We need the panel that lies on each folding deck of a guest bed and carries the foam mattress.

Measure from the deck's hinge end. The frame is a U of 20 mm square tube, 880 mm wide outside and 731 mm long, bent at the far corners to 60 mm on the tube's centre line. A 20 mm bar closes the hinge end. Crossbars of the same size are centred at 116, 261, 421 and 596 mm, all flush on top. The first and last have 4 mm holes for ST4.8 countersunk screws, 300 mm to each side of the centre line. Wire loops stand on the side rails, with their inner faces 434 mm from the centre line. The mattress lies 6 mm above the frame.

Someone may kneel on the bed, with about 490 N on one knee. It is used indoors and wiped damp. Quantity: 6,000 a year.

The panel has to bridge the gaps between the bars, of which the widest is 155 mm clear. In 6 mm plywood, a knee at mid-gap gives 490 x 155 / 4 = 19 N m. If a 150 mm wide strip works with it, that is about 21 MPa, before the foam spreads the load. Birch plywood has a bending strength of about 50 MPa along its face grain, so the panel is cut from birch, with the face grain running from the hinge end to the far end, across the bars.

The outline follows the centre line of the frame's tube: 721 x 860 mm, with 60 mm corners at the far end. The sides and the far end therefore rest on half the tube's width, and the hinge end covers its whole bar. The sides stay 4 mm inside the wire loops. The hinge-end corners have a 5 mm radius.

Four 5 mm holes, countersunk to 9.5 mm, keep the screw heads below the surface. A router cuts the outline and the holes, and paint seals the wood.

CAD program (FreeCAD, mm):

```python
"""Deck board.

x counts from the middle of the bed: the deck's hinge end, the brief's datum, is at x = 204. The underside is at z = 0.
"""

import FreeCAD as App
import Part
from FreeCAD import Vector

FRAME_Y = 440
SMALL = 20
VENT_END = 120
BOARD, BOARD_HOLE, BOARD_SINK = 6, 5, 9.5  # plywood under the mattress, and its countersunk holes
PIVOT_X = 178
RAIL_GAP, DECK_END = 26, 935  # from the deck's pivot to the frame's hinge end; x of the frame's far end
RAIL_X = PIVOT_X + RAIL_GAP
DECK_U = (2 * FRAME_Y - SMALL, DECK_END - SMALL / 2 - RAIL_X, 3 * SMALL)
SLAT_L = 2 * (FRAME_Y - SMALL)
SLAT_X = (320, 465, 625, 800)  # centres of the crossbars
DECK_BOARD = (RAIL_X, DECK_END - SMALL / 2, DECK_U[0] / 2, 5, DECK_U[2])
DECK_SCREWS = [(x, side * (SLAT_L / 2 - VENT_END)) for x in (SLAT_X[0], SLAT_X[-1]) for side in (-1, 1)]

x0, x1, half, r0, r1 = DECK_BOARD


def upright_edges(shape, x):
    """Vertical edges of the shape at the given x."""
    return [
        e
        for e in shape.Edges
        if all(abs(v.X - x) < 1e-6 for v in e.Vertexes)
        and abs(e.Vertexes[0].Z - e.Vertexes[-1].Z) > 1e-6
    ]


sheet = Part.makeBox(x1 - x0, 2 * half, BOARD, Vector(x0, -half, 0))
sheet = sheet.makeFillet(r0, upright_edges(sheet, x0))
sheet = sheet.makeFillet(r1, upright_edges(sheet, x1))

sink_depth = (BOARD_SINK - BOARD_HOLE) / 2  # 90 degree countersink
for x, y in DECK_SCREWS:
    hole = Part.makeCylinder(BOARD_HOLE / 2, BOARD, Vector(x, y, 0))
    sink = Part.makeCone(BOARD_HOLE / 2, BOARD_SINK / 2, sink_depth, Vector(x, y, BOARD - sink_depth))
    sheet = sheet.cut(hole).cut(sink)

result = sheet
Part.show(result)
```
